A small motor turns a toy quadcopter's rotor through one pair of spur gears. This is the large one. Datum: lower face of the collar on the rotor shaft, heights upward.
- Ratio 7 to 1 with a 10-tooth pinion: module 0.3, 20° pressure angle, profile shift +0.3, centres 12.0 ± 0.1 mm. The pinion's teeth run from -3.3 to +0.3 mm, the lowest 0.7 mm coned.
- Shaft 2.46 mm across, knurled, reaching down to -5.7 mm. The gear is pushed on from below up to the collar.
- Housing: 12.4 mm radius round the shaft, but four ribs beside the gear reach in to 11.1 mm; floor at -3.8 mm with a 5.6 mm hole in the middle.
- Torque up to 5.7 mN m at 5,500 rpm, without later oiling.
- It flies, so every tenth of a gram counts.
- 200,000 a year.

Seven to one on 10 teeth gives 70. The pinion's shift of +0.3 is matched by -0.3 here, which keeps the centres at exactly 12 mm. The teeth are 0.08 mm thinner for backlash, so that the pair still turns with the centres 0.1 mm out.

Acetal runs dry with little wear and moulds small teeth well. The tooth force is only 5.7 / 10.5 = 0.54 N, so a 2 mm face is enough. It sits inside the pinion's full-depth teeth, clear of the cone.

Behind the teeth I leave a thin rim, a 0.9 mm web and six 4.4 mm holes, which take out weight.

The hub is much longer than the face: 5.3 mm, passing down through the hole in the housing's floor. That length keeps the gear square on the shaft and gives the knurl its grip. The bore is 2.41 mm, 0.05 mm tight, with a lead-in at the end that meets the collar.

The model, in build123d:

```python
"""Main gear. Heights are above the floor on which the toy stands: the collar's lower face, the brief's datum, is at 41.1."""

import math
from build123d import *

DRAFT = 1
LEAD_IN = 0.3  # at the bore's mouth
MODULE = 0.3
GEAR_TEETH = 70
SHIFT = 0.3
DEDENDUM = 1.35
GEAR_BACKLASH = 0.08
GEAR_PRESS = 0.05
GEAR_Z, GEAR_W, GEAR_WEB, GEAR_RIM = 38.8, 2, 0.9, 9.1
GEAR_HOLES, GEAR_HOLE_D, GEAR_HOLE_AT = 6, 4.4, 5.8
GEAR_HUB_D, GEAR_HUB_Z = 4.6, 35.8
BUSH_BORE = 2.5
SHAFT_D = BUSH_BORE - 0.04
END_FLOAT = 0.3
THRUST_T = 0.8
CARRIER_Z = 42.2
GEAR_HUB_TOP = CARRIER_Z - END_FLOAT - THRUST_T
ADD = Mode.ADD
CUT = Mode.SUBTRACT
ON_BASE = (Align.CENTER, Align.CENTER, Align.MIN)


def tan(degrees):
    return math.tan(math.radians(degrees))


def peg(d, z0, z1, taper=0, mode=ADD):
    """A round feature at each current location: d across at z0, narrowing toward z1 (a negative taper widens it)."""
    ends = [d / 2, d / 2 - abs(z1 - z0) * tan(taper)]
    with Locations((0, 0, min(z0, z1))):
        if taper:
            Cone(*(ends if z1 > z0 else ends[::-1]), abs(z1 - z0), rotation=(0, 0, 70), align=ON_BASE, mode=mode)
        else:
            Cylinder(d / 2, abs(z1 - z0), rotation=(0, 0, 70), align=ON_BASE, mode=mode)


def mouth(d, z, way, mode=CUT):
    """The lead-in of a bore, d across, that runs from z upward (way 1) or downward (-1)."""
    peg(d + 2 * LEAD_IN * tan(35), z, z + way * (LEAD_IN + 0.05), 35, mode)


def polar(r, degrees):
    return Vector(r * math.cos(math.radians(degrees)), r * math.sin(math.radians(degrees)))


def gear_face(teeth, shift, backlash):
    """Involute teeth of 20 degrees, one centred on +X."""
    pitch_r, angle = MODULE * teeth / 2, math.radians(20)
    base, root, tip = pitch_r * math.cos(angle), pitch_r - MODULE * (DEDENDUM - shift), pitch_r + MODULE * (1 + shift)
    thick = MODULE * (math.pi / 2 + 2 * shift * math.tan(angle)) - backlash

    def half_tooth(r):
        a = math.acos(min(base / r, 1))
        return math.degrees(thick / 2 / pitch_r + math.tan(angle) - angle - math.tan(a) + a)

    start = max(base, root)
    radii = (start, start + 0.4 * (tip - start), tip)
    edges = []
    for k in range(teeth):
        at, step = 360 * k / teeth, 360 / teeth
        rise, fall = ([polar(r, at + side * half_tooth(r)) for r in radii] for side in (-1, 1))
        edges += [Edge.make_three_point_arc(*rise), Edge.make_line(rise[-1], fall[-1]), Edge.make_three_point_arc(*fall[::-1])]
        floor = [polar(root, at + half_tooth(root)), polar(root, at + step - half_tooth(root))]
        edges.append(Edge.make_line(*floor))
        if root < base:
            edges += [Edge.make_line(fall[0], floor[0]), Edge.make_line(floor[1], polar(base, at + step - half_tooth(base)))]
    return Face(Wire(edges))


web = GEAR_Z + (GEAR_W - GEAR_WEB) / 2
with BuildPart() as gear:
    extrude(Pos(0, 0, GEAR_Z) * gear_face(GEAR_TEETH, -SHIFT, GEAR_BACKLASH), GEAR_W, dir=(0, 0, 1))
    peg(2 * GEAR_RIM, GEAR_Z, web, 10, CUT)
    peg(2 * GEAR_RIM, GEAR_Z + GEAR_W, web + GEAR_WEB, 10, CUT)
    with PolarLocations(GEAR_HOLE_AT, GEAR_HOLES):
        peg(GEAR_HOLE_D, web, web + GEAR_WEB, 0, CUT)
    peg(GEAR_HUB_D, web, GEAR_HUB_Z, DRAFT)
    peg(GEAR_HUB_D, web, GEAR_HUB_TOP, DRAFT)
    peg(SHAFT_D - GEAR_PRESS, GEAR_HUB_Z, GEAR_HUB_TOP, 0, CUT)
    mouth(SHAFT_D - GEAR_PRESS, GEAR_HUB_TOP, -1)

result = gear.part
```
